The robot charges by backing against a dock. Design the contact that the dock's sprung finger touches; each robot has one for plus and one for minus.

The finger's tip is 4 mm wide, carries 7 A and lands up to 25 mm to either side of the middle and up to 2 mm high or low. Take the middle of the contact as datum. It lies in a plastic block, in a pocket 70.4 × 10.4 mm with 3.2 mm corners, 1.5 mm deep. The two pockets are 14 mm apart, centre to centre. M3 screw holes pass through the block 25 mm to each side of the middle, and one screw also takes the charging lead.

The contact must stand at least 1 mm proud of the block, with nothing for the finger to catch on. Disinfectant mist settles on it. 400 a year.

The finger wanders 25 mm each way, so the contact is a strip, 70 × 10 mm. A 4 mm tip that lands 2 mm high still has 1 mm of metal beyond it. The neighbouring strip is 4 mm away, edge to edge.

Brass C260 conducts well, does not rust, and the finger's rubbing keeps it bright. How it tarnishes under disinfectant is to be tested. At 3 mm thick it stands 1.5 mm out of its pocket, and 7 A through 30 mm² warms it by a few milliwatts.

The screws fall inside the finger's path. Both holes are therefore countersunk to 6.8 mm at 90 degrees, 1.7 mm deep, so that heads of M3 screws lie flush and the tip slides across them. Brass screws keep the surface live there too.

The strip is laser cut with 3 mm corners to suit the pocket, then drilled and countersunk in a jig.

The model, in CadQuery:

```python
"""Dock contact."""

import cadquery as cq

CLEAR = {3: 3.4, 4: 4.5, 5: 5.5, 6: 6.6}

CONTACT_L = 70
CONTACT_W = 10
CONTACT_T = 3
CONTACT_PITCH = 50

COUNTERSINK = 6.8  # ISO 10642 M3

contact = (
    cq.Workplane("XY")
    .box(CONTACT_L, CONTACT_W, CONTACT_T, centered=(True, True, False))
    .edges("|Z")
    .fillet(3)
    .faces(">Z")
    .workplane(origin=(0, 0, CONTACT_T))
    .pushPoints([(-CONTACT_PITCH / 2, 0), (CONTACT_PITCH / 2, 0)])
    .cskHole(CLEAR[3], COUNTERSINK, 90)
)

result = contact
```
